First reduction in a solar toy's gearbox, 100,000 a year. The gear runs loose on a fixed steel shaft of 2 mm. It takes the motor's speed down 4.5 times and drives the next wheel, which goes down a further 3.8 times.

Measure along the shaft from the end of the bearing boss, in mm:

- Motor pinion: 8 teeth, profile shift +0.3, from 3.2 to 7.1, axis 11 away.
- Next wheel: 38 teeth, shift -0.3, from 5.4 to 6.8, axis 12 away. Its hub, 4.4 in diameter, fills that axis from 0.2 to 5.4.
- The next gear on our own shaft starts at 7.9.

All teeth are module 0.5 with a pressure angle of 20°. The motor runs at 14,000 rpm and stalls at 0.048 mN·m, so friction matters far more than strength. Neighbours can float endwise by a few tenths.

The ratios settle the teeth: 4.5 × 8 = 36 on the wheel and 38 / 3.8 = 10 on the pinion. At most 0.22 mN·m passes, under 0.1 N at the pinion's teeth, so I can keep everything thin and look after friction.

Acetal runs on steel with little grease, and one moulding joins wheel and pinion without a fit between them. The wheel is 1.4 mm thick and stands from 3.2 to 4.6, which leaves 0.8 mm to the next wheel, more than both can float. The pinion goes on to 7.7, and a slim hub reaches back to 0.2. The gear therefore spaces itself, with 0.2 mm at each end.

The bore is 2.1 on the 2 mm shaft. The wheel is shifted by -0.3 to suit the motor pinion, the small pinion by +0.3, which thickens its roots. The gate sits in a dimple 0.6 mm deep in the hub's end, so its scar can't rub on the boss. The dimple is up to 1.5 mm across and the hub's wall only 1.1 mm, so it is a notch, open to the bore and to the outside. A 0.6 mm gate in its middle still stays 0.25 mm off the bore.

The model, in CadQuery:

```python
"""Yellow gear.

z = 0 is the wheel's face on the hub's side, 3.2 from the end of the bearing boss.
YELLOW_Z, ORANGE_Z and HUB_END_Z count from a plane 2.2 from that end.
"""

import math
import cadquery as cq

RIB_DRAFT = 0.6
LEAD = 0.15  # lead-in chamfer
PRESSURE_ANGLE = math.radians(20)
FINE, FINE_SHIFT, FINE_BACKLASH = 0.5, 0.3, 0.12  # the backlash comes off the wheels' teeth
FIRST_TEETH = 36
PINION_TEETH = 10
WHEEL_WIDTH = 1.4
GEAR_GAP = 0.2
YELLOW_Z = 1.0
ORANGE_Z = 5.7
HUB_END_Z = -2.0
HUB_R = 2.15
SHAFT_BORE = 2.1
GATE_DIMPLE, HUB_GATE = 1.4, 1.6  # a gate's scar lies sunk, at this radius, clear of what runs
HUB_GATE_DEPTH = 0.6  # deeper in a hub's end, which is a thrust face


def polar(distance, angle):
    return (distance * math.cos(math.radians(angle)), distance * math.sin(math.radians(angle)))


def gear_outline(module, teeth, shift, backlash, z=0.0):
    """Involute spur teeth, pressure angle 20 degrees."""
    pitch = module * teeth / 2
    base, root, tip = pitch * math.cos(PRESSURE_ANGLE), pitch - module * (1.25 - shift), pitch + module * (1 + shift)

    def flank(r, side, turn):
        roll = math.acos(min(base / r, 1))
        half = (math.pi / 2 + 2 * shift * math.tan(PRESSURE_ANGLE) - backlash / module) / teeth
        return polar(r, turn + side * math.degrees(half + math.tan(PRESSURE_ANGLE) - PRESSURE_ANGLE - math.tan(roll) + roll))

    foot = max(base, root - 0.05)
    middle = 0.6 * foot + 0.4 * tip
    step = 360 / teeth
    outline = cq.Workplane("XY", origin=(0, 0, z)).moveTo(*flank(root, -1, 0))
    for i in range(teeth):
        turn = i * step
        outline = (
            outline.lineTo(*flank(foot, -1, turn))
            .threePointArc(flank(middle, -1, turn), flank(tip, -1, turn))
            .lineTo(*flank(tip, 1, turn))
            .threePointArc(flank(middle, 1, turn), flank(foot, 1, turn))
            .lineTo(*flank(root, 1, turn))
            .threePointArc(polar(root, turn + step / 2), flank(root, -1, turn + step))
        )
    return outline.close()


def post(at, radius, root_z, tip_z, draft=RIB_DRAFT):
    """A drafted round post with that radius at its tip."""
    height = abs(tip_z - root_z)
    root_radius = radius + height * math.tan(math.radians(draft))
    way = cq.Vector(0, 0, math.copysign(1, tip_z - root_z))
    return cq.Workplane(obj=cq.Solid.makeCone(root_radius, radius, height, cq.Vector(*at, root_z), way))


pinion_end = ORANGE_Z - GEAR_GAP - YELLOW_Z
hub = YELLOW_Z - HUB_END_Z

wheel = gear_outline(FINE, FIRST_TEETH, -FINE_SHIFT, FINE_BACKLASH).extrude(WHEEL_WIDTH)
pinion = gear_outline(FINE, PINION_TEETH, FINE_SHIFT, 0, WHEEL_WIDTH).extrude(pinion_end - WHEEL_WIDTH)

# The room of the shaft's hole, with a lead-in at its mouth
r = SHAFT_BORE / 2
bore = (
    cq.Workplane("XZ")
    .polyline([(0, pinion_end), (r + LEAD, pinion_end), (r, pinion_end - LEAD), (r, -hub), (0, -hub)])
    .close()
    .revolve(360, (0, 0, 0), (0, 1, 0))
)

# The room of the recess round the gear's gate, in the end of its hub
gate_dimple = post((0, HUB_GATE), GATE_DIMPLE / 2 - 0.1, -hub, HUB_GATE_DEPTH - hub, 15)

result = (
    wheel.union(pinion)
    .union(post((0, 0), HUB_R, 0, -hub))
    .cut(bore)
    .cut(gate_dimple)
)
```
